In a robot's shoulder, a rope differential has an input pulley that turns on a 60 mm trunnion. Positions run along its axis from the shoulder centre. Bearings of 60 × 78 × 10 mm sit on the trunnion from 37.5 and from 78; a 100 × 125 × 13 mm bearing in a side plate, whose inner face is at 60, carries the pulley's outside. A rope drum slides over the 100 mm diameter and is screwed on at 88 with six M5 on an 89 mm circle. Two 2.4 mm ropes, breaking at 4.1 kN, cross over to an output pulley whose axis is square to this one. They cross at points 33 mm along and 55.5 mm off this axis, and 41 mm along and 69 mm off. One rope must be adjustable. Peak torque is 75 Nm; the yearly need is four.

Three bearings and two rope steps must share one axis, so the pulley is turned from both sides in 7075 and hard anodised.

The steps have radii of 55.2 and 68.7 mm and start at 33.3 and 41.3 mm. Each thus stays 0.3 mm back from its crossing point, and the two pulleys never touch. The edges where the ropes cross are left square, so that a rope lands on its step. The smaller step sees the higher pull: 75 Nm / 56.4 mm = 1.33 kN, a factor of 3.

The large step ends at 58, 2 mm short of the side plate. Beyond it the hub is a ring from 78 to 100 mm diameter, and the M5 threads run down its middle with 3 mm of wall each side.

The rope on the small step ends with its ball in a keyhole. The other ends on a hollow M6 screw in a notch, which tensions both.

The model, in FreeCAD:

```python
"""Small input pulley."""

import math
import FreeCAD as App
import Part
from FreeCAD import Vector

PRESS = 0.02
LEAD_IN = 0.5
PITCH = {2: 0.4, 2.5: 0.45, 3: 0.5, 4: 0.7, 5: 0.8, 6: 1, 8: 1.25, 10: 1.5}
DRILL_POINT = 118
BEARINGS = {"MR63": (3, 6, 2.5), "F3-8M": (3, 8, 3.5), "F4-9M": (4, 9, 4), "686": (6, 13, 5), "688": (8, 16, 5), "6800": (10, 19, 5), "6901": (12, 24, 6), "6805": (25, 37, 7),
            "6806": (30, 42, 7), "6808": (40, 52, 7), "6810": (50, 65, 7), "6812": (60, 78, 10), "6814": (70, 90, 10), "6820": (100, 125, 13)}
Z = Vector(0, 0, 1)
FINE_ROPE = 1
FAST_ROPE = 1.2
SLOW_ROPE = 1.6
DIFF_ROPE = 2.4
SLOT_PLAY = 0.2
BALL = {FINE_ROPE: 2, FAST_ROPE: 2.6, SLOW_ROPE: 3.4, DIFF_ROPE: 4.5}  # pockets for the balls that are swaged on their ends
LARGE_ADJUSTER = dict(m=6, sunk=7, notch=8, cutter=6, thread=13, proud=3, bore=3.3, ball=BALL[DIFF_ROPE], head=8.5, key=5)
SIDE_IN = 60
DIFF_STEPS = ((33, 55.5), (37, 62), (41, 69), (45, 75.5))  # radius on the output and on the input: 1 to 1.68
DIFF_GAP = 0.3
INPUT_SEATS = (37.5, 78)
HUB_END, HUB_SCREWS = INPUT_SEATS[1] + BEARINGS["6812"][2], 89


def polar(radius, angle, z=0):
    return Vector(radius * math.cos(math.radians(angle)), radius * math.sin(math.radians(angle)), z)


def circle_of(count, d, z=0, start=0):
    return [polar(d / 2, start + 360 * k / count, z) for k in range(count)]


SHARP = "only deburred"


def broken(steps, edge=LEAD_IN):
    """The outline (diameter, z) of a turned piece, as (radius, z) with its square outside corners chamfered, but for those that are marked SHARP."""
    points = [Vector(d / 2, z, 0) for d, z, *_ in steps]
    sense = math.copysign(1, sum(a.cross(b).z for a, b in zip(points, points[1:] + points[:1])))
    out = []
    for step, before, here, after in zip(steps, points[-1:] + points, points, points[1:] + points[:1]):
        a, b = before - here, after - here
        size = math.floor(10 * min(edge, a.Length / 4, b.Length / 4) + 1e-6) / 10
        square = abs(a.dot(b)) < 1e-6 and b.cross(a).z * sense > 0 and here.x > 0 and SHARP not in step
        out += [here + a * (size / a.Length), here + b * (size / b.Length)] if square and size else [here]
    return [(round(p.x, 4), round(p.y, 4)) for p in out]


def section(steps, edge=LEAD_IN):
    """The half section of a turned piece, to revolve about z."""
    points = [Vector(r, 0, z) for r, z in broken(steps, edge)]
    return Part.Face(Part.makePolygon(points + points[:1]))


def cut(piece, spots, way, steps):
    """Takes a turned shape (diameter, depth) out of the piece at each spot, going in along way."""
    tool = section(steps, 0).revolve(Vector(0, 0, 0), Z, 360)
    turn = App.Rotation(Z, way)
    return piece.cut([tool.transformed(App.Placement(spot, turn).toMatrix()) for spot in spots])


def point_of(d):
    return d / 2 / math.tan(math.radians(DRILL_POINT / 2))


def drilled(piece, spots, way, d, depth):
    return cut(piece, spots, way, [(0, 0), (d, 0), (d, depth), (0, depth + point_of(d))])


def through(piece, spots, way, d, depth):
    return cut(piece, spots, way, [(0, 0), (d, 0), (d, depth), (0, depth)])


def tapped(piece, spots, way, m, depth):
    """A blind thread, drilled three pitches deeper."""
    core, end = m - PITCH[m], depth + 3 * PITCH[m]
    return cut(piece, spots, way, [(0, 0), (m, 0), (m, depth), (core, depth), (core, end), (0, end + point_of(core))])


def seat_of(size):
    """The bore and depth that take a bearing's outer ring: pressed (N7)."""
    _, outside, width = BEARINGS[size]
    return outside - PRESS / 2, width


def abutment(size, ring):
    """The diameter of a shoulder that touches only a bearing's inner (0) or outer (1) ring."""
    bore, outside, _ = BEARINGS[size]
    return round(2 * (bore + (outside - bore) * (0.28, 0.76)[ring])) / 2


def slot_of(d, z, angle, rope):
    """A keyhole's slot: how far its floor lies from the axis, its height, angle and width, and the diameter that it is cut in."""
    return d / 2 - round(0.8 * BALL[rope], 1), z, angle, rope + SLOT_PLAY, d


def slotted(piece, slots):
    """Flat-floored cuts across a turned piece."""
    for floor, z, angle, width, d in slots:
        slot = Part.makeBox(d, d, width, Vector(floor, -d / 2, z - width / 2))
        slot.rotate(Vector(0, 0, 0), Z, angle)
        piece = piece.cut(slot)
    return piece


def anchors(piece, keyholes):
    """A rope's ball drops into the pocket, and pulls square on its wall through a slot that only the rope passes."""
    piece = slotted(piece, [slot_of(*keyhole) for keyhole in keyholes])
    for d, z, angle, rope in keyholes:
        piece = drilled(piece, [polar(d / 2, angle, z)], polar(-1, angle), BALL[rope], round(0.9 * BALL[rope], 1))
    return piece


def adjuster_seat(d, z, angle, hand, size):
    """The end of an adjuster's notch: x points out of the rim, and z along the chord toward the screw's head."""
    out, chord = polar(1, angle), polar(hand, angle + 90)
    return App.Placement(polar(d / 2 - size["sunk"], angle, z), App.Rotation(out, chord.cross(out), chord, "ZXY"))


def adjuster_notches(d, z, angle, hand, size):
    """The notches for the screw's head and for the rope; the bridge between them is as long as the screw's thread."""
    at, half, corner = adjuster_seat(d, z, angle, hand, size), size["notch"] / 2, size["cutter"] / 2 + 0.1
    notches = []
    for start, end in ((0, d / 2), (-size["thread"], -d / 2)):
        notch = Part.makeBox(size["sunk"] + size["notch"], size["notch"], abs(end - start), Vector(-half, -half, min(start, end)))
        corners = [e for e in notch.Edges if abs(e.CenterOfMass.z - start) < 1e-6 and abs(e.CenterOfMass.y) > half / 2]
        notches.append(notch.makeFillet(corner, corners).transformed(at.toMatrix()))
    return notches


def adjusters(piece, seats):
    """The rope leaves the rim along a chord, and its ball sits on a hollow screw; backing the screw out tightens both ropes of the pair."""
    for *where, size in seats:
        at = adjuster_seat(*where, size)
        piece = piece.cut(adjuster_notches(*where, size))
        piece = through(piece, [at.multVec(Z * (size["cutter"] / 2))], at.Rotation.multVec(-Z), size["m"], size["thread"] + size["cutter"])  # tapped
    return piece


def input_steps(first, second):
    (a, r), (b, s) = DIFF_STEPS[first], DIFF_STEPS[second]
    outside, width = seat_of("6812")
    return [(outside, a + DIFF_GAP), (2 * (r - DIFF_GAP), a + DIFF_GAP, SHARP), (2 * (r - DIFF_GAP), b + DIFF_GAP), (2 * (s - DIFF_GAP), b + DIFF_GAP, SHARP), (2 * (s - DIFF_GAP), SIDE_IN - 2),
            (abutment("6820", 0), SIDE_IN - 2), (abutment("6820", 0), SIDE_IN), (BEARINGS["6820"][0], SIDE_IN), (BEARINGS["6820"][0], HUB_END), (outside, HUB_END), (outside, INPUT_SEATS[1]),
            (abutment("6812", 1), INPUT_SEATS[1]), (abutment("6812", 1), INPUT_SEATS[0] + width), (outside, INPUT_SEATS[0] + width)]


def input_ends(first, second):
    """A keyhole for the rope on its small step, and an adjuster for that on its large one."""
    (a, r), (b, s) = DIFF_STEPS[first], DIFF_STEPS[second]
    return [(2 * (r - DIFF_GAP), a + 4.5, 90, DIFF_ROPE)], [(2 * (s - DIFF_GAP), SIDE_IN - 7, 90, 1, LARGE_ADJUSTER)]


first = 0
second = 2

keyholes, seats = input_ends(first, second)
part = section(input_steps(first, second)).revolve(Vector(0, 0, 0), Z, 360)
part = tapped(part, circle_of(6, HUB_SCREWS, HUB_END), -Z, 5, 12)
part = anchors(part, keyholes)
part = adjusters(part, seats)

result = part.removeSplitter()
Part.show(result)
```
